- Clear cover for the lamp at the tip of a drone's arm; it also closes the tube against rain.
- Light must go outward and down to the ground.
- Datum: end face of the arm tube, on its axis. The tube is 40 mm outside and 36 mm inside; a 45 mm clamp ring round it ends flush.
- Lamp: a round board, 31.6 mm across and 1.6 mm thick, with leads from inside the tube.
- Fixing: M3 screws enter level from both sides, 7 mm inside the tube's end. Their tips stop 15.2 mm from the axis.
- Knocks from stowing and transport.
- 800 a year.

Clear and tough points to polycarbonate, and 800 a year of one small shape pays for an injection mould.

A spigot, 35.8 mm across and 12 mm long, enters the tube far enough to meet both screws. A 43 mm flange covers the tube's end, except for 14 mm at the bottom, where the lobe's hollow is open toward the arm; there the spigot alone closes the tube, and water drips away. A step 2 mm inside the tube's end seats the lamp board in a 32 mm bore.

The dome is 38 mm across and 16 mm high, and sends light outward. Below it a hollow lobe, 19 mm wide, reaches 38 mm from the axis, past the clamp ring, so light also reaches the ground.

The spigot has 1° of draft and the lobe 3°, so the part leaves the mould along its axis. The two 3.2 mm screw holes cross that direction; they are drilled afterwards, which saves side cores.

The lobe's hollow starts 18 mm from the axis, 0.1 mm outside the spigot. A plain 2.5 mm wall round the dome's 15.3 mm inner radius would start it at 17.8 mm, and the spigot's 17.9 mm radius would trap its core by 0.1 mm.

The model, in FreeCAD:

```python
"""Light dome. z = 0 is the tube's end; z points outward along the arm, and x down to the ground."""

import math
import FreeCAD as App
import Part
from FreeCAD import Vector

TUBE_BORE = 36
DOME_D, DOME_H, DOME_GIRTH, DOME_KNUCKLE, DOME_FLANGE, DOME_SPIGOT, DOME_BORE = 38, 16, 4, 9, (43, 2.5), 12, 32
DOME_SEAT, DOME_SCREW, DOME_HOLE, LOBE_W, LOBE_REACH, LOBE_H = 2, 7, 3.2, 19, 38, 10
ALONG_Y = App.Rotation(Vector(1, 0, 0), -90)


def bore(shape, places, d, depth):
    """Flat-bottomed holes, from each place down its -z."""
    for place in places:
        hole = Part.makeCylinder(d / 2, depth, Vector(0, 0, -depth))
        shape = shape.cut(hole.transformed(place.toMatrix()))
    return shape


def dome_section(inset, skirt):
    """Half a section: the points of skirt, from the axis outward, under a flattened crown that lies so far inside the dome's skin."""
    flat, rise = DOME_D / 2 - DOME_KNUCKLE, DOME_H - DOME_GIRTH
    crown = (flat ** 2 + rise ** 2 - DOME_KNUCKLE ** 2) / (2 * (rise - DOME_KNUCKLE))
    turn = math.atan2(crown - rise, flat)

    def on_arc(r, z, radius, angle):
        return Vector(-r - radius * math.cos(angle), 0, z + radius * math.sin(angle))

    top = Vector(0, 0, DOME_H - inset)
    girth = Vector(-(DOME_D / 2 - inset), 0, DOME_GIRTH)
    joint = on_arc(flat, DOME_GIRTH, DOME_KNUCKLE - inset, turn)
    points = [top] + [Vector(-r, 0, z) for r, z in skirt] + [girth]
    edges = [Part.LineSegment(a, b).toShape() for a, b in zip(points, points[1:])]
    knuckle = Part.Arc(girth, on_arc(flat, DOME_GIRTH, DOME_KNUCKLE - inset, turn / 2), joint)
    cap = Part.Arc(joint, on_arc(0, DOME_H - crown, crown - inset, (turn + math.pi / 2) / 2), top)
    return Part.Face(Part.Wire(edges + [knuckle.toShape(), cap.toShape()]))


def revolved(section):
    """A full turn of a section about the z axis."""
    return section.revolve(Vector(0, 0, 0), Vector(0, 0, 1), 360)


def lobe_outline(inset, z):
    """The lobe's slot, drawn in by inset at height z."""
    r = LOBE_W / 2 - inset
    near, far = LOBE_REACH - 1.5 * LOBE_W, LOBE_REACH - LOBE_W / 2
    return Part.Wire([
        Part.LineSegment(Vector(near, -r, z), Vector(far, -r, z)).toShape(),
        Part.Arc(Vector(far, -r, z), Vector(far + r, 0, z), Vector(far, r, z)).toShape(),
        Part.LineSegment(Vector(far, r, z), Vector(near, r, z)).toShape(),
        Part.Arc(Vector(near, r, z), Vector(near - r, 0, z), Vector(near, -r, z)).toShape(),
    ])


def hollow_outline(inset, z):
    """The lobe's hollow with its rounded corners, drawn in by inset at height z."""
    r, far = (LOBE_W - 5) / 2 - inset, LOBE_REACH - LOBE_W / 2
    wall = TUBE_BORE / 2 + inset  # outside the spigot, which would trap the hollow's core
    corner = 1.5 - inset
    y = (LOBE_W - 5) / 2 - 1.5
    x = math.sqrt((TUBE_BORE / 2 + 1.5) ** 2 - y ** 2)
    angle = math.atan2(y, x)
    middle = 0.75 * math.pi + angle / 2
    mx, my = x + corner * math.cos(middle), y + corner * math.sin(middle)
    wx, wy = wall * math.cos(angle), wall * math.sin(angle)
    return Part.Wire([
        Part.LineSegment(Vector(x, -r, z), Vector(far, -r, z)).toShape(),
        Part.Arc(Vector(far, -r, z), Vector(far + r, 0, z), Vector(far, r, z)).toShape(),
        Part.LineSegment(Vector(far, r, z), Vector(x, r, z)).toShape(),
        Part.Arc(Vector(x, r, z), Vector(mx, my, z), Vector(wx, wy, z)).toShape(),
        Part.Arc(Vector(wx, wy, z), Vector(wall, 0, z), Vector(wx, -wy, z)).toShape(),
        Part.Arc(Vector(wx, -wy, z), Vector(mx, -my, z), Vector(x, -r, z)).toShape(),
    ])


def tapered(outline, height, taper):
    """A solid that rises from z = 0 and narrows by taper degrees a side."""
    inset = height * math.tan(math.radians(taper))
    return Part.makeLoft([outline(0, 0), outline(inset, height)], True, True)


def dome_moulding():
    """Its spigot enters the arm tube; the lobe throws light to the ground."""
    spigot, flange_r, flange_h = (TUBE_BORE - 0.2) / 2, DOME_FLANGE[0] / 2, DOME_FLANGE[1]
    outer, inner, slope = DOME_D / 2, DOME_BORE / 2 - 0.7, math.tan(math.radians(1))
    part = revolved(dome_section(0, [(0, -DOME_SPIGOT), (spigot - slope * DOME_SPIGOT, -DOME_SPIGOT), (spigot, 0), (flange_r, 0), (flange_r - 0.1, flange_h), (outer + 0.05, flange_h)]))
    part = part.fuse(tapered(lobe_outline, LOBE_H, 3)).removeSplitter()
    room = [(0, -DOME_SPIGOT), (DOME_BORE / 2 + slope * (DOME_SPIGOT - DOME_SEAT), -DOME_SPIGOT), (DOME_BORE / 2, -DOME_SEAT), (inner, -DOME_SEAT)]
    part = part.cut(revolved(dome_section(outer - inner + 0.1, room)))
    hollow = tapered(hollow_outline, LOBE_H - 2.5, 3)
    hollow = hollow.makeFillet(0.8, [e for e in hollow.Edges if e.BoundBox.ZMin > LOBE_H - 2.6])
    return part.cut(hollow).removeSplitter()


part = dome_moulding()
part = bore(part, [App.Placement(Vector(0, DOME_D, -DOME_SCREW), ALONG_Y)], DOME_HOLE, 2 * DOME_D)

result = part
Part.show(result)
```
